In a tilting drum cradle, a short post on each side ties the upright prong that backs the drum to the trunnion on which the cradle turns.

All sizes run from the trunnion's axis, which is level and crosses the machine.
- The prong's front face is 110 mm behind the axis. It is 75 mm wide, with edges rounded to 8 mm, and its outer side is flush with the post's outer face.
- An 8 mm hinge plate closes the post's front end. The plate's outer face must be 27 mm ahead of the axis.
- The trunnion ends in a 24.96 mm spigot, 50 mm long, with a shoulder 50 mm in diameter that rests on the post's outer face, 350 mm from the machine's middle.
- The largest drum reaches 298.5 mm from the middle.
- Drum weight: 1,800 N per side, acting 65 mm outboard of the post. On the driven side the trunnion also brings 450 N m of torque.
- Both trunnions must be in line.

Yearly need: 400.

Between the largest drum and the outer face there is 51.5 mm. A tube 50 mm wide uses nearly all of it and leaves the drum 1.5 mm.

I take 75 × 50 × 5 mm tube in S355, with the 75 mm side upright. The 450 N m of torque bends it in that direction, at only about 22 MPa. Sawn square to 129 mm, it fills the space from prong to hinge plate and is welded at both ends. At the prong its outer wall stands over the rounded edge, where the gap grows from 0.6 to 8 mm, and the weld must fill it. The hinge plate is bevelled along both sides and its weld there ground flush: outside, the trunnion's shoulder reaches 6 mm past the post's end, and inside, the drum has only its 1.5 mm.

The drum's weight acts outboard, so it tries to tip the trunnion about the middle of the outer wall: 1,800 N × 67.5 mm = 122 N m. One 5 mm wall would hold that badly. The 25 mm hole therefore goes through both walls, whose middles are 45 mm apart, and each takes about 2.7 kN as a couple. The outer wall also carries the 1.8 kN of weight, 4.5 kN in all, which presses on its hole at only 36 MPa. The spigot is welded at both, flush inside.

The holes are reamed in line across both posts after the cradle is welded, because welding would pull finished holes out of line.

The model, in CadQuery:

```python
"""Post. x runs forward from the prong's face, 110 mm behind the trunnion's axis."""

import cadquery as cq

TUBE_W, TUBE_H, WALL, TUBE_R = 50, 75, 5, 8
PLATE_T = 8
PRONG_X = -135
POST_END = 27
PRONG_FACE = PRONG_X + TUBE_W / 2
POST_LENGTH = POST_END - PLATE_T - PRONG_FACE  # along x
SPIGOT_D = 25

bore = (
    cq.Workplane("YZ")
    .rect(TUBE_W - 2 * WALL, TUBE_H - 2 * WALL)
    .extrude(POST_LENGTH)
    .edges("|X")
    .fillet(TUBE_R - WALL)
)

spigot_hole = (
    cq.Workplane("XZ", origin=(-PRONG_FACE, 0, 0))
    .circle(SPIGOT_D / 2)
    .extrude(TUBE_W / 2 + 1, both=True)
)

result = (
    cq.Workplane("YZ")
    .rect(TUBE_W, TUBE_H)
    .extrude(POST_LENGTH)
    .edges("|X")
    .fillet(TUBE_R)
    .cut(bore)
    .cut(spigot_hole)
)
```
